A desktop robot arm stands on three legs, and this part joins their feet to the bench. Positions are from the arm's vertical turning axis.

- Legs stand at the front, left and right. Each foot is 37 mm wide and covers radius 40.5 to 50.5 mm.
- Each foot is held by two M4 screws from above, at radius 46.5 mm and 15 mm to either side of the leg's middle. They reach 4 mm below the foot.
- A motor 42.3 mm square hangs 38.3 mm behind the axis, down to 1.5 mm above the bench. It is shifted up to 0.6 mm rearward to tension a belt.
- The bench can only be reached from above; 3 mm countersunk wood screws are used.
- Loads: 15 N weight, 0.9 N m tilting, 1.8 N m twisting.
- Indoor use, 200 a year, no moulds.

The motor decides the outline. It spans 17 to 60 mm behind the axis and ends 1.5 mm above the bench, so a closed ring would run straight through it. I leave the rear open by 44 mm, which gives 0.85 mm on each side.

The rest is an octagon 101 mm across, with 37 mm sides to match the feet and bars 9 mm wide under them. It is printed flat in PLA.

Screws driven straight into plastic would wear with repeated removal, so six 5 mm holes take heat-set M4 inserts. The inserts are 4 mm long, hence the 4.5 mm thickness. At radius 46.5 mm the holes leave 1.5 mm of wall outside and 2.5 mm inside.

Three countersunk holes for the bench lie between the insert pairs, at radius 46 mm. Their heads sink 0.5 mm below the face, so the feet sit flat over them. The ring must therefore be fixed before the legs go on.

The model, in FreeCAD:

```python
"""Foot ring."""

import math
import FreeCAD as App
import Part
from FreeCAD import Vector

SUNK_D = 6
SUNK_BELOW = 0.5
CLEAR = {2.3: 2.5, 3: 3.4, 4: 4.2, 6: 6.2}
INSERT_D = {3: 4, 4: 5}
LEAD_IN = 0.4
RING_OUT, RING_W, RING_T, RING_OPEN = 50.5, 9, 4.5, 22
LEG_W = 37
FOOT_SCREW_R = 46.5
LEG_SCREW_Y = 15
SIDES = (-1, 1)  # right, left
Z = Vector(0, 0, 1)


def polar(r, angle):
    return Vector(r * math.cos(math.radians(angle)), r * math.sin(math.radians(angle)), 0)


LEG_TURNS = (-90, 0, 90)
FOOT_HOLES = [App.Rotation(Z, a).multVec(Vector(FOOT_SCREW_R, s * LEG_SCREW_Y, 0)) for a in LEG_TURNS for s in SIDES]
BENCH_HOLES = [polar(RING_OUT - RING_W / 2, a) for a in LEG_TURNS]


def clipped_square(r, half_side):
    return [App.Rotation(Z, 90 * k).multVec(Vector(r, s * half_side, 0)) for k in range(4) for s in SIDES]


def polygon(points):
    return Part.Face(Part.makePolygon(points + points[:1]))


def turned(profile):
    return polygon([Vector(x, 0, z) for x, z in profile]).revolve(Vector(0, 0, 0), Z, 360)


def bore(d, depth):
    """A hole with a lead-in."""
    return turned([(0, 0), (d / 2 + LEAD_IN, 0), (d / 2, -LEAD_IN), (d / 2, -depth), (0, -depth)])


def sunk_profile(depth):
    r = SUNK_D / 2 + 0.1
    return [(r, 0), (r, 0.1 - SUNK_BELOW), (CLEAR[3] / 2, (CLEAR[3] - SUNK_D) / 2 - SUNK_BELOW), (CLEAR[3] / 2, -depth)]


def countersink(depth):
    return turned([(0, 0), *sunk_profile(depth), (0, -depth)])


inner = RING_OUT - RING_W
diagonal = RING_OUT + LEG_W / 2  # x + y along the outside of the slanted bars
inside = diagonal - RING_W * 1.2
ring = polygon(clipped_square(RING_OUT, LEG_W / 2)).extrude(Z * RING_T)
ring = ring.cut(polygon(clipped_square(inner, inside - inner)).extrude(Z * RING_T))
ring = ring.cut(Part.makeBox(2 * RING_OUT, 2 * RING_OPEN, RING_T, Vector(-2 * RING_OUT, -RING_OPEN, 0)))  # room for the base motor

edge = inside / math.sqrt(2)
half_length = (2 * inner - inside) / math.sqrt(2)
chamfer = polygon([
    Vector(edge - 1, -half_length, RING_T - 3),
    Vector(edge + 3, -half_length, RING_T + 1),
    Vector(edge - 1, -half_length, RING_T + 1),
]).extrude(Vector(0, 2 * half_length, 0))
for turn in (45, 135, 225, 315):  # the slanted bars are chamfered inside
    ring = ring.cut(chamfer.rotated(Vector(0, 0, 0), Z, turn))

for p in FOOT_HOLES:
    ring = ring.cut(bore(INSERT_D[4], RING_T).translated(p + Z * RING_T))
for p in BENCH_HOLES:  # three 3 mm countersunk screws hold it to the bench, their heads under the legs
    ring = ring.cut(countersink(RING_T).translated(p + Z * RING_T))

result = ring
Part.show(result)
```
